This half of a walking toy's gearbox holds the motor. Datum: crank axis and case seam; y backward, z up, depth toward the motor. The motor, 20.1 across and 15.1 over its upper and lower flats, with a 6.15 boss, sits at (0, 34.4); the body stops its tail at depth 29. Gear pins of 2 mm stand at (-5.0, 28.0), (3.6, 22.6) and (0, 11.6); the last reaches depth 9.8. A 19 mm wheel turns at the origin, up to depth 4.4, on 8 mm crank hubs; outside the case, a 14.4 crank disc turns at depth 10 to 12. The cover has 4.4 sockets with 2.3 x 8 tapping screws at (7.2, 36.5) and (±10.8, 5.8), and 2.1 holes at (-10.6, 19.4) and (10.8, -10). Leg sliders pass at depth 10.4, above z -8.8 at 12.3. A speaker lies below z -12.9. Ribs of the body hold the case down at z -7.3. In falls, a button's legs strike at y -12.4, z 22.1 and 31.1, depth 2.8, with 180 N. Crank torque: 90 mN m. 100,000 yearly.

All shafts are parallel, so the case splits square to them and every seat draws in one pull. Moulding holds the centres from piece to piece, and ABS with grease serves these small loads.

Below z 16.8 the half is a tray 9.8 deep round the large wheel. Above, it is a 1.3 mm plate, which leaves the depth to the motor. There a cup about 6 mm deep takes the can, and four crush ribs with 0.04 mm of bite hold it without screws; the body stops its tail.

- Pin seats are 2.05 wide with lead-ins. The long pin gets a seat 4.5 deep, in a post that also takes the gear's thrust.
- Three 4.3 spigots reach through to the cover's far wall and take the screws. Two 2 mm dowels add location.
- The crank's hole is 8.2 across.
- One wall at y -12.4 stops both of the button's legs, so the plate takes the blow edge-on. A free block under the lower leg would be too weak: half the blow, 90 N, lands 1.5 mm above its 4 x 1.3 root and would bend it to 120 MPa, while ABS yields near 45. So the wall is 2.4 thick and runs from the tray up against the motor's cup; the whole 180 N bends its 16.3 x 2.4 root to about 17 MPa. The 1.3 mm plate is too thin to keep the wall upright, so tray and cup do: the lower leg's 90 N, 2.15 mm above the plate's middle, twists it by 194 N mm, half to each end. That is about 18 MPa in shear, where ABS bears about 26.
- Outside, one rail lies under the body's ribs, and another at z 7.8 guides the slider's top.

The model, in CadQuery:

```python
"""Gearbox motor half. X runs backward, Y up and Z from the seam toward the motor; the crank axis lies at Y = 97, so Y is the brief's z plus 97."""

import math
import cadquery as cq

wall = 1.5
rib = 1.3
lead_in = 0.4
play = 0.1
slim = 0.7
reach = 26  # ribs and bosses run out into the wall within this depth
pilot_d = 1.8
spigot_d = 4.6
dowel_d, dowel_post_d, dowel_length = 2, 4, 2.4
pin_seat_d = 2.05
button_z = 123.6
button_leg_r = 4.5
button_stop = 12.4
module, pinion_shift, wheel_tip_extra = 0.5, 0.35, 0.15  # long tips keep the teeth in mesh when the bores have taken up their play
stages = [(8, 24), (10, 30), (10, 36), (10, 36)]  # pinion and wheel teeth, from the motor down
mesh_slack, train_lean = 0.1, (38, -58, 18, 0)  # each shaft's bearing from the next one down, from upright
crank_z = 97
crank_hub_d = 8
case = [(-13.6, 84.2, 0.5), (13.6, 84.2, 0.5), (13.6, 128, 8), (11.9, 137, 4), (7.5, 140.6, 3), (-7.5, 140.6, 3), (-11.9, 137, 4), (-13.4, 128), (-13.4, 110), (-13.6, 106)]
case_seam, case_half, case_wide, case_step = -2.8, 7, 9.7, (109.8, 113.8)
case_screws, case_dowels = [(7.2, 133.5), (-10.8, 102.8), (10.8, 102.8)], [(-10.6, 116.4), (10.8, 87)]
case_spigot_d, gear_room = 4.3, 0.6  # the least room round the wheels' tips
rail_z, rail_x, rail_half, upper_rail_z = (88.5, 89.6), 9.3, 13.45, 104.8
third_pinion_end = 2.4
gear_pad_d = 3.8
gear_pad_h = 0.3
motor_d = 20.1
motor_flat = 15.1
motor_nose = (6.15, 1.7)


def oblong(x0, x1, y0, y1, r=0):
    return [(x0, y0, r), (x1, y0, r), (x1, y1, r), (x0, y1, r)]


def corners(points):
    """Each corner with its radius and the ways into and out of it."""
    spots = [cq.Vector(p[0], p[1], 0) for p in points]
    for k, p in enumerate(spots):
        yield p, (*points[k], 0)[2], (p - spots[k - 1]).normalized(), (spots[(k + 1) % len(spots)] - p).normalized()


def grown(points, by):
    """The outline moved outward."""
    hand_of = math.copysign(1, sum(a[0] * b[1] - b[0] * a[1] for a, b in zip(points, points[1:] + points[:1])))
    out = []
    for p, r, u, v in corners(points):
        q = p + cq.Vector(u.y + v.y, -u.x - v.x, 0) * (hand_of * by / (1 + u.dot(v)))
        out.append((q.x, q.y, r and max(r + by * hand_of * math.copysign(1, u.cross(v).z), 0.2)))
    return out


def contour(points, z=0):
    """The outline as a closed wire of lines and corner arcs."""
    stops = []
    for p, r, u, v in corners(points):
        p, turn = p + cq.Vector(0, 0, z), u.getAngle(v) / 2
        if r:
            stops.append([p - u * (r * math.tan(turn)), p + (v - u).normalized() * (r * (1 / math.cos(turn) - 1)), p + v * (r * math.tan(turn))])
        else:
            stops.append([p])
    edges = []
    for here, then in zip(stops, stops[1:] + stops[:1]):
        if len(here) > 1:
            edges.append(cq.Edge.makeThreePointArc(*here))
        edges.append(cq.Edge.makeLine(here[-1], then[0]))
    return cq.Wire.assembleEdges(edges)


def prism(points, z0, z1, draft):
    """The outline at z0, drawn to z1 and narrowing by the draft (widening, if that is negative)."""
    end = grown(points, -abs(z1 - z0) * math.tan(math.radians(draft)))
    return cq.Workplane(obj=cq.Solid.makeLoft([contour(points, z0), contour(end, z1)], True))


def post(at, d, z0, z1, draft=0.0):
    """A round post or hole, d across at z0."""
    seat, way, length = cq.Vector(*at, z0), cq.Vector(0, 0, z1 - z0), abs(z1 - z0)
    if draft:
        solid = cq.Solid.makeCone(d / 2, d / 2 - length * math.tan(math.radians(draft)), length, seat, way)
    else:
        solid = cq.Solid.makeCylinder(d / 2, length, seat, way)
    return cq.Workplane(obj=solid)


def polar(r, degrees, centre=(0, 0)):
    return (centre[0] + r * math.cos(math.radians(degrees)), centre[1] + r * math.sin(math.radians(degrees)))


def boss(at):
    """A screw boss that stands from the wall, cored down to it."""
    return post(at, spigot_d, 0, reach, -slim).cut(post(at, pilot_d, 0, reach, slim))


def funnel(at, d, mouth, way, size=lead_in):
    """The lead-in of a hole that runs from its mouth toward +Z (way 1) or -Z."""
    return post(at, d + 2 * size, mouth, mouth + way * (size + 0.1), 45)


def pointed(at, d, root, tip, draft=0.0):
    """A post that points down, with a lead-in at its tip."""
    return post(at, d, root, tip, draft).edges("<Z").chamfer(0.3)


def pin_seat(at, floor, mouth, d=pin_seat_d, size=lead_in):
    """It has the least draft, so that the pin stands upright in it."""
    return post(at, d - 0.03, floor, mouth, -0.6).union(funnel(at, d, mouth, math.copysign(1, floor - mouth), size))


shafts = [(0, crank_z)]  # built up to: motor, three gear pins, crank
for (pinion, wheel), lean in zip(reversed(stages), reversed(train_lean)):
    shafts = [polar(module * (pinion + wheel) / 2 + mesh_slack, 90 - lean, shafts[0]), *shafts]


def motor_can(grow, z0, z1, draft):
    flats = prism(oblong(-motor_d, motor_d, -motor_flat / 2 - grow, motor_flat / 2 + grow), z0, z1, draft)
    return post((0, 0), motor_d + 2 * grow, z0, z1, draft).intersect(flats)


def case_form(inset=0.0):
    """A plate with a tray below."""
    tray = prism(grown(case, -inset), 0, case_half - case_seam - inset, slim)
    return tray.cut(prism(oblong(-20, 20, case_step[1] - inset, 150), rib - inset, 20, -slim))


def motor_cup_room():
    """Four crush ribs grip the can; the body then stops its tail."""
    room = motor_can(play, wall, 12, -slim)
    for turn, r in ((0, motor_d / 2), (90, motor_flat / 2), (180, motor_d / 2), (270, motor_flat / 2)):
        crush_rib = (
            cq.Workplane("XY", origin=(0, 0, wall))
            .polyline([(r + 0.5, -0.9), (r - 0.04, -0.25), (r - 0.04, 0.25), (r + 0.5, 0.9)])
            .close()
            .extrude(4)
        )
        room = room.cut(crush_rib.rotate((0, 0, 0), (0, 0, 1), turn))
    return room


side, cup, fars = case_half - case_seam, (*shafts[0], 0), (case_wide, case_half, case_half)
can = oblong(-motor_d / 2, motor_d / 2, -motor_flat / 2, motor_flat / 2, 5)
wheel_tip = module * (stages[3][1] / 2 + 1 - pinion_shift) + wheel_tip_extra
wheel_way = post(shafts[4], 2 * (wheel_tip + gear_room), -1, 20, slim)
pad = third_pinion_end + 2 * play - case_seam

# The rail that the body's ribs hold down, and the one that a leg slider's top runs on
rails = (
    cq.Workplane("XY", origin=(0, 0, side - 0.5))
    .moveTo(0, sum(rail_z) / 2)
    .rect(2 * rail_half, rail_z[1] - rail_z[0])
    .moveTo(0, upper_rail_z + rib / 2)
    .rect(17, rib)
    .extrude(rail_x - case_half + 0.5)
)

half = (
    case_form()
    .union(rails)
    .union(post(shafts[3], dowel_post_d, side - 0.5, side + 1.1))
    .union(post(shafts[2], dowel_post_d, rib - 0.5, rib + 1))
    .union(prism(grown(can, rib + 0.3), rib - 0.5, rib + 6, slim).translate(cup))
    # One wall stops both of the chest button's legs; the tray and the motor's cup hold its ends
    .union(prism(oblong(-button_stop, 2.4 - button_stop, case_step[1] - 0.5, button_z + button_leg_r + 2), rib - 0.5, 2.5 - case_seam, slim))
    .cut(motor_cup_room().translate(cup))
)

inside = case_form(rib).cut(post(shafts[3], gear_pad_d, pad, 20, -slim))
for at in case_screws[1:]:
    inside = inside.cut(boss(at).cut(wheel_way))
inside = inside.cut(post(case_dowels[1], dowel_post_d, 0, reach, -slim))
half = half.cut(inside)

for at, far in zip(case_screws, fars):
    tip = rib - case_seam - far
    half = half.union(pointed(at, case_spigot_d, 0, tip, slim)).cut(post(at, pilot_d, tip, rib + 0.01, slim))

half = half.union(post(shafts[1], gear_pad_d, 0.5, -gear_pad_h))
for at in case_dowels:
    half = half.union(pointed(at, dowel_d, 0.5, -dowel_length))

half = (
    half.cut(post(shafts[0], motor_nose[0] + 2 * play, -1, 3))
    .cut(pin_seat(shafts[1], wall + 0.01, -gear_pad_h, size=0.3))
    .cut(pin_seat(shafts[2], rib, 0, size=0.3))
    .cut(pin_seat(shafts[3], side + play, pad))
    .cut(post(shafts[4], crank_hub_d + 2 * play, 5, 15))
)

result = half
```
